This part holds a gear motor to the wheel carrier of a small robot, at both drive wheels: 400 a year. With the shaft's axis as datum, the motor is 42 mm across and weighs 0.7 kg; it has a centring boss 25 mm wide and 2.5 mm high, and four M4 threads on a 32 mm circle at 45°. The carrier's face is 56 x 50 mm, with four M4 threads at 44 x 38 mm pitch and a 41 mm recess for screw heads. A clamp on the shaft sets the motor's true centre before this part is screwed to the carrier, so the joint must let it find its place by about 0.2 mm. The peak torque is 3.4 N m, close to a wet floor.

The torque is small: 3.4 N m over four screws 29 mm from the axis is 29 N each. A flat plate of 3 mm S235 is ample, and its thickness just swallows the motor's 2.5 mm boss, so of the motor only its shaft stands into the recess, beside the screw heads.

The outline follows the carrier's face, 56 x 50 mm. The carrier's screws pass through 4.5 mm holes, which let plate and motor shift by 0.25 mm until the clamp has centred them. The boss has a 25.2 mm hole.

The outline and the large hole are laser-cut. Between that hole and the motor's screw holes only 16 - 12.6 - 2.25 = 1.15 mm of steel remains, too thin a web to cut hot on both sides, so these four holes are drilled. Tumbling takes off the burrs, and zinc plating guards against the wet.

The model, in FreeCAD:

```python
"""Motor plate."""

import math
import FreeCAD as App
import Part
from FreeCAD import Vector

SIDES = (1, -1)  # signs for the two sides of a centre line
CLEAR = {3: 3.4, 4: 4.5, 5: 5.5, 6: 6.6, 8: 9, 10: 10.6}  # clearance holes
MOTOR_PLATE_T = 3
CARRIER = (56, 50)
MOTOR_PLATE_SCREWS = (44, 38)


def sin(degrees):
    return math.sin(math.radians(degrees))


def cos(degrees):
    return math.cos(math.radians(degrees))


def grid(dx, dy):
    return [(sx * dx / 2, sy * dy / 2) for sx in SIDES for sy in SIDES]


def circle_of(pcd, count, start=0):
    return [(pcd / 2 * cos(start + 360 * k / count), pcd / 2 * sin(start + 360 * k / count)) for k in range(count)]


def flat(width, height, radius, t, *holes):
    """A round-cornered plate; holes are (diameter, points)."""
    plate = Part.makeBox(width, height, t, Vector(-width / 2, -height / 2, 0))
    corners = [e for e in plate.Edges if e.BoundBox.ZLength > t / 2]
    plate = plate.makeFillet(radius, corners)
    for d, points in holes:
        for x, y in points:
            plate = plate.cut(Part.makeCylinder(d / 2, t, Vector(x, y, 0)))
    return plate


MOTOR_BOSS = 25  # centring boss diameter
MOTOR_PCD = 32  # bolt circle
MOTOR_N = 4  # tapped holes

result = flat(*CARRIER, 3, MOTOR_PLATE_T, (MOTOR_BOSS + 0.2, [(0, 0)]), (CLEAR[4], circle_of(MOTOR_PCD, MOTOR_N, 45) + grid(*MOTOR_PLATE_SCREWS)))
Part.show(result)
```
